- Drives a miniature gripper, both ways, with air at up to 8 bar. 3,000 a year, about 100 mm/s.
- Runs in an oval bore of 14 × 9 mm. Datum: the bore's open end, heights upward.
- Stops: a bush top at 2.4 mm, 6.5 mm across, and the bore's roof at 9.8 mm. Stroke between them: 2 mm.
- The lower air port reaches up to 4.3 mm and must stay clear; the upper duct begins at 8.6 mm and the seal must stay below it. The bore is fully tight only from 4.9 mm up.
- Seal: O-ring 10 × 1 mm.
- Rod: spigot 2.48 mm thick and 3.4 mm long, above a 2.97 mm shank with a 30° ramp between. A spring pin, 1.2 × 5 mm, crosses it 1.3 mm above the shank, square to the bore's long side.
- Rod tilt and twist shift the rim by up to 0.1 mm. No air may leak along the rod.

The stops are 7.4 mm apart, so with 2 mm of stroke the piston is 5.4 mm high. A 5.5 mm hub and boss meet the stops, and the disc touches neither.

The disc is 2.7 mm thick and starts 2.0 mm above the hub's end. When closed, its underside is at 4.4 mm, just over the port. The seal groove then works from 5.1 to 8.4 mm, between the end of the ramp and the upper duct.

It measures 13.7 × 8.7 mm, which leaves 0.15 mm a side: enough for the 0.1 mm shift, so metal never rubs the bore. The groove, 0.65 mm deep, leaves 0.8 mm for the 1 mm cord.

The rod's pilot is blind, so air has no way through. The cross pin holds the piston and keeps the oval lined up.

Aluminium 7075 is light to accelerate. Pilot, oval and groove are milled in one set-up, so they share one centre; tumbling takes off the burrs.

The part in build123d (millimetres):

```python
"""Piston. Oval piston, pinned to the rod; its hub and its boss are the two end stops.

Heights here are from the end of the hub, which lies 2.4 above the bore's open end when closed.
"""

from build123d import *

STROKE = 2.0  # of the piston and of each jaw
EDGE = 0.2  # broken edges
SEAL_RAMP = 30  # degrees, of the rod's ramp; the pilot's countersink makes room for it
BUSH_H = 2.4
BORE_L, BORE_W, BORE_DEPTH = 14.0, 9.0, 9.8
MOUTH_H = 4.4
PISTON_PLAY = 0.3  # the rod's tilt and twist take 0.1 of the 0.15 a side
HUB_D, DISC_H = 5.5, 2.7
DISC_Z, PISTON_H = MOUTH_H - BUSH_H, BORE_DEPTH - STROKE - BUSH_H  # the disc stays above the lower port and its fitting
PISTON_GROOVE_W, PISTON_GROOVE_DEPTH = 1.3, 0.65
PILOT_D, PILOT_DEPTH, PILOT_SINK = 2.5, 3.4, 3.1  # blind, so no air passes from chamber to chamber
CROSS_PIN_D = 1.2
CROSS_PIN_Z = 1.3
UP = (Align.CENTER, Align.CENTER, Align.MIN)

with BuildPart() as piston:
    with BuildSketch(Plane.XY.offset(DISC_Z)):
        SlotOverall(BORE_L - PISTON_PLAY, BORE_W - PISTON_PLAY)
    extrude(amount=DISC_H)
    chamfer(piston.edges().group_by(Axis.Z)[0] + piston.edges().group_by(Axis.Z)[-1], EDGE)
    with BuildSketch(Plane.XY.offset(DISC_Z + DISC_H / 2)):
        SlotOverall(BORE_L, BORE_W)
        SlotCenterToCenter(BORE_L - BORE_W, BORE_W - PISTON_PLAY - 2 * PISTON_GROOVE_DEPTH, mode=Mode.SUBTRACT)
    extrude(amount=PISTON_GROOVE_W / 2, both=True, mode=Mode.SUBTRACT)
    Cylinder(HUB_D / 2, PISTON_H, align=UP)
    with Locations(Plane(Plane.XY.origin, z_dir=(0, 0, -1))):
        CounterSinkHole(PILOT_D / 2, PILOT_SINK / 2, PILOT_DEPTH, 2 * SEAL_RAMP)
    with Locations((0, 0, CROSS_PIN_Z)):
        Cylinder(CROSS_PIN_D / 2, BORE_W, rotation=(90, 0, 0), mode=Mode.SUBTRACT)

result = piston.part
```
